Please design the standing part of a small outrunner motor. All heights run up the motor's axis from this part's underside.

- Two ball bearings, 5 mm outside, have 6.2 x 0.6 mm flanges. The flanges face outward and bear at heights 0 and 9.6 mm.
- The bought stator has a 6.4 mm bore and is 6 mm high. Its lower face stands at 3.2 mm, and its coils hang 0.7 mm below that, outside a circle of 8.1 mm.
- The rotor's ring, 17.7 mm outside, turns with its lower edge at 2.3 mm. Magnets pass the stator with a gap of 0.18 mm.
- Four M2 screws on a 12 mm circle enter 1.8 mm from below.
- Three leads, each 1.2 mm thick, leave side by side from under the coils, between two screws.

In a rough landing the upper bearing pushes sideways with 107 N at height 8.95 mm. The motor is open to dust and wet grass. Yearly need: 18,000.

With a gap of only 0.18 mm, the stator's seat must run true to the bearings. So this is a turned part in aluminium 6061-T6, with seat and bore cut in one chucking, then anodised against the wet.

Because both bearings have flanges, one plain bore of 5.02 mm serves both, with no inner shoulders. The tube outside is 6.36 mm, which leaves 0.04 mm for glue under the stator. Its wall is 0.67 mm. At the stator's lower face the knock gives 107 x 5.75 / 15.5 mm³ = 40 MPa, far below the metal's yield.

The plate is 17.6 mm across and 2 mm thick, which stays 0.3 mm under the turning ring and gives the screws their full 1.8 mm. A shoulder of 7.4 mm lifts the stator, so the coils clear the plate by 0.5 mm. A notch 4 mm wide, open at the rim, lets the three leads out side by side between two screw holes.

The part in build123d (millimetres):

```python
"""Motor base."""

from build123d import *

BASE_D = 17.6
BASE_T = 2
BOLT_CIRCLE = 12
BOLT_D = 2
LEAD_NOTCH_W, LEAD_NOTCH_R = 4, 4.6
TUBE_D, TUBE_TOP, SHOULDER_D = 6.4, 9.6, 7.4
STATOR_Z = 3.2
BEARING_D = 5
SEAT_PLAY = 0.02
GLUE = 0.04

seat, bore = (TUBE_D - GLUE) / 2, (BEARING_D + SEAT_PLAY) / 2
with BuildPart() as part:
    with BuildSketch(Plane.XZ):
        Polygon((bore + 0.1, 0), (BASE_D / 2, 0), (BASE_D / 2, BASE_T - 0.2), (BASE_D / 2 - 0.2, BASE_T), (SHOULDER_D / 2, BASE_T), (SHOULDER_D / 2, STATOR_Z),
                (seat, STATOR_Z), (seat, TUBE_TOP - 0.15), (seat - 0.15, TUBE_TOP), (bore + 0.1, TUBE_TOP), (bore, TUBE_TOP - 0.1), (bore, 0.1), align=None)
    revolve(axis=Axis.Z)
    with PolarLocations(BOLT_CIRCLE / 2, 4, 45):
        Hole(BOLT_D / 2)
    with BuildSketch():
        with Locations((LEAD_NOTCH_R, 0)):
            RectangleRounded(BASE_D, LEAD_NOTCH_W, 1.4, align=(Align.MIN, Align.CENTER))
    extrude(amount=BASE_T, mode=Mode.SUBTRACT)

result = part.part
```
